- Need: 12,000 a year, to hold a motor's front bearing in its hub when the shaft is pushed rearward with 400 N.
- Datum: rear face of the bearing's outer ring. The ring is 85 mm across, and its seal begins inside 75 mm.
- The hub's end lies 0.15 mm in front of the datum.
- Threads in the hub: three M4, equally spaced on a 96 mm circle.
- A spinning ring of 86 mm diameter starts 4 mm behind the datum, and the rotor behind it, 103 mm across, starts at 8 mm.
- The coil ends surround the place with a bore of 106.6 mm and are lowered over it in assembly.
- Clean, dry, about 92 °C.

The push is only 133 N a screw, so a flat washer-like plate does the job, pierced and blanked from DC01 strip in one die.

The bore is 78 mm. It overlaps the outer ring by 3.5 mm all round and stays clear of the seal. The outside is 105 mm, which leaves 2.25 mm of metal beyond the 4.5 mm screw holes and 0.8 mm of air to the coil ends.

At 2 mm thick the plate ends 2 mm short of the spinning ring. The heads of low M4 button screws stand outside that ring's diameter and, 2.2 mm high, end 3.8 mm short of the rotor, so they need no countersinks. Because the bearing stands 0.15 mm proud of the hub, the flat plate touches the ring first and clamps it; no step has to be formed.

The model, in CadQuery:

```python
"""Bearing retainer."""

import cadquery as cq

CLEAR = {2.5: 2.9, 3: 3.4, 4: 4.5, 5: 5.5, 6: 6.6, 10: 11}
PAD_ANGLE = 30
RETAINER_SCREW = 4
RETAINER_PCD = 96
RETAINER_D, RETAINER_BORE, RETAINER_T = 105, 78, 2

retainer = (
    cq.Workplane("XY")
    .circle(RETAINER_D / 2)
    .circle(RETAINER_BORE / 2)
    .extrude(RETAINER_T)
)
holes = (
    cq.Workplane("XY")
    .polarArray(RETAINER_PCD / 2, PAD_ANGLE, 360, 3)
    .circle(CLEAR[RETAINER_SCREW] / 2)
    .extrude(RETAINER_T)
)

result = retainer.cut(holes)
```
